When a parent opens a toy car to change its battery, this lid keeps fingers off the circuit board and holds the board down. The board is 26 mm long, 37 wide and 1.6 thick. From the centre of its top face, two pins 2.4 mm across stand 2.8 mm high at (−9.7, −15) and (10, 8.8); wire sockets stand at (−9, 15.2), 5.9 x 4.5 and 6 high, and at (−8.25, −6.5), 7.5 x 3.5 and 4.5 high, and take their plugs from above after the lid is on. The ribs that carry the board end level with its underside and reach out past its edges; a rib of the battery's bay stands at x = −14.75, and a post of the car's cover at x = 15. Turning axle ends lie 20.5 mm to each side of the centre, and a rib of the car's cover ends 5.5 mm above the board. It is fitted once; 20,000 a year.

The axle ends set the width: 40 mm leaves 0.5 on each side, and 1.2 mm walls then leave 0.3 round the board. The top is 5.2 mm above the board, 0.3 under the cover's rib, which keeps the lid from working loose.

It is an ABS moulding from a plain two-part mould. Two bosses reach from the roof to the board and press it down round the pins. Because the lid goes on only once, thin crush ribs, 0.3 mm wide, grip the pins by 0.1; they deform and take up the spread in size.

Two round holes would fight over the pins' distance. So one hole is round, with three ribs, and the other is a slot that points at it, 0.4 mm longer than wide, with ribs only on its flanks.

Each wire socket gets a window 1 mm larger than itself each way. The mould's halves meet there, so the windows need no slides.

The part in build123d (millimetres):

```python
"""Board housing. Keeps fingers off the board, and holds it down on its posts. The origin is the car's: the centre of the board's top face lies at (22.5, 0, 8.6)"""

from collections import namedtuple
from math import atan2, degrees
from build123d import *

PLAY = 0.1
WALL, THIN, RIB = 1.5, 1.2, 1
DRAFT = 0.5
RUN, LEAD = 0.2, 0.3  # play between moulded pieces, lead-in chamfer
GRIP, SLIP = 0.1, 0.06  # a press fit: tight across the faces that grip, clear between them
CRUSH_W = 0.3
BOARD_X, BOARD_L, BOARD_W, BOARD_T, BOARD_Z = 22.5, 26, 37, 1.6, 7
BOARD_TOP = BOARD_Z + BOARD_T
BOARD_POSTS = [(12.8, -15), (32.5, 8.8)]
PIN_D = 2.4
PAD_D, SLOT_PAD_D = 4.6, 5  # the housing's bosses round the pins
HOUSING_L, HOUSING_W, HOUSING_Z, HOUSING_TOP = BOARD_L + 3, BOARD_W + 3, BOARD_Z + LEAD, 13.8
Jack = namedtuple("Jack", "x y poles pitch length width height mated pin_off tail hole")
BATTERY_JACK = Jack(x=13.5, y=15.2, poles=2, pitch=2, length=5.9, width=4.5, height=6, mated=8, pin_off=0.55, tail=3.4, hole=0.75)
MOTOR_JACK = Jack(x=14.25, y=-6.5, poles=4, pitch=1.5, length=7.5, width=3.5, height=4.5, mated=5.6, pin_off=0.45, tail=2.7, hole=0.73)
JACKS = (BATTERY_JACK, MOTOR_JACK)
UP = (Align.CENTER, Align.CENTER, Align.MIN)


def level(z):
    return Plane.XY.offset(z)


def grip_ribs(d, width, count, start=0):
    """Ribs along a bore, which grip a pin of diameter d"""
    with BuildSketch() as ribs:
        with PolarLocations(d / 2, count, start):
            Rectangle(RIB, width)
        Circle((d - GRIP) / 2, mode=Mode.SUBTRACT)
    return ribs.sketch


roof_z = HOUSING_TOP - THIN
with BuildPart() as housing:
    with BuildSketch(level(HOUSING_Z)):
        with Locations((BOARD_X, 0)):
            RectangleRounded(HOUSING_L, HOUSING_W, WALL)
    extrude(amount=HOUSING_TOP - HOUSING_Z, taper=DRAFT)
    fillet(housing.edges().group_by(Axis.Z)[-1], 1)
    with BuildSketch(level(HOUSING_Z)):
        with Locations((BOARD_X, 0)):
            RectangleRounded(HOUSING_L - 2 * THIN, HOUSING_W - 2 * THIN, 0.4)
    extrude(amount=roof_z - HOUSING_Z, taper=DRAFT, mode=Mode.SUBTRACT)
    fillet(housing.edges().filter_by_position(Axis.Z, roof_z - 0.01, roof_z + 0.01), 0.3)
    with BuildSketch(level(BOARD_TOP)):
        for post, d in zip(BOARD_POSTS, (SLOT_PAD_D, PAD_D)):
            with Locations(post):
                Circle(d / 2)
    extrude(amount=roof_z - BOARD_TOP, taper=-DRAFT)
    # Ribs grip one pin in a round hole, and the other in a slot that points at it
    (x0, y0), (x1, y1) = BOARD_POSTS
    toward = degrees(atan2(y1 - y0, x1 - x0))
    with BuildSketch(level(BOARD_TOP)):
        with Locations((x0, y0)):
            SlotOverall(PIN_D + SLIP + 2 * RUN, PIN_D + SLIP, rotation=toward)
            add(grip_ribs(PIN_D, CRUSH_W, 2, toward + 90), mode=Mode.SUBTRACT)
        with Locations((x1, y1)):
            Circle((PIN_D + SLIP) / 2)
            add(grip_ribs(PIN_D, CRUSH_W, 3), mode=Mode.SUBTRACT)
    extrude(amount=roof_z - BOARD_TOP, mode=Mode.SUBTRACT)
    with Locations([(x, y, BOARD_TOP) for x, y in BOARD_POSTS]):
        Cone(PIN_D / 2 + LEAD, PIN_D / 2 - PLAY, LEAD + PLAY, align=UP, mode=Mode.SUBTRACT)
    # A window for each socket
    with BuildSketch(level(HOUSING_TOP)):
        for jack in JACKS:
            with Locations((jack.x, jack.y)):
                RectangleRounded(jack.length + 1, jack.width + 1, 0.5)
    extrude(amount=-THIN, mode=Mode.SUBTRACT)

result = housing.part
```
